- Protects the threaded end of a new breathing hose until the dealer screws it into a regulator, and keeps dirt out of its bore.
- Datum: the fitting's shoulder. An O-ring, 11.2 mm across, sits between 0 and 2.5 mm. The 3/8-24 UNF thread (9.5 mm outside) runs from there to the end at 8 mm, with a 0.8 mm chamfer.
- The O-ring is already greased and must not be rolled or nicked.
- Pushed on and pulled off by hand, once.
- Transport knocks only; no pressure.
- Should catch the eye, so that it isn't forgotten.
- 5,000 a year.

A soft cap that stretches over the thread needs no thread of its own, so it goes on with one push. It is moulded in red TPE.

- **Grip:** the bore tapers from 9.3 to 9.2 mm on a 9.5 mm thread. The stretch of 0.2 to 0.35 mm holds it against knocks and still lets fingers pull it off.
- **O-ring:** the cap's mouth stops at 2.5 mm, where the thread begins, clear of the seal. The hollow's cone sees to that: it runs from 7.4 to 11 mm from the shoulder and lands on the thread's chamfer. A cone that starts at 8.5 mm meets the chamfer only 1.1 mm further on, so a firm push presses the mouth onto the O-ring. The O-ring itself stays uncovered and should be wiped before the hose is fitted.
- **Wall:** about 1.1 mm, enough to cushion the thread crests. The nose is thicker, about 2 mm, which helps it to hold against the chamfer.
- **Nose:** closed, ending 13.5 mm from the shoulder. It leaves a hollow beyond the fitting's end, so the cap seats on the thread and its chamfer. Fingers pull on the nearly straight skirt, about 5 mm long; the rounded cone narrows towards the pull and would slip out of them.

The model, in FreeCAD:

```python
"""Shipping cap."""

import FreeCAD as App
import Part
from FreeCAD import Vector

IP_THREAD = (9.525, 25.4 / 24)  # 3/8-24 UNF hose port
GLAND = 2.5
CAP_CONE = 9
CAP_TIP = 13.5
CAP_STOP = 7.4  # the hollow's cone starts here and lands on the thread's chamfer, which keeps the mouth off the O-ring


def turned(profile):
    points = [Vector(r, 0, z) for r, z in profile]
    face = Part.Face(Part.makePolygon(points + points[:1]))
    return face.revolve(Vector(0, 0, 0), Vector(0, 0, 1), 360)


def edges_at(shape, z):
    return [e for e in shape.Edges if all(abs(v.Point.z - z) < 1e-4 for v in e.Vertexes)]


cap = turned([(0, GLAND), (11.6 / 2, GLAND), (11.4 / 2, CAP_CONE), (3 / 2, CAP_TIP), (0, CAP_TIP)])
cap = cap.makeFillet(4, edges_at(cap, CAP_CONE))
cap = cap.makeFillet(1.5, edges_at(cap, CAP_TIP))

bore = turned(
    [
        (0, GLAND),
        ((IP_THREAD[0] - 0.2) / 2, GLAND),
        ((IP_THREAD[0] - 0.35) / 2, CAP_STOP),
        (2 / 2, CAP_STOP + 3.6),
        (0, CAP_STOP + 3.6),
    ]
)

result = cap.cut(bore)
Part.show(result)
```
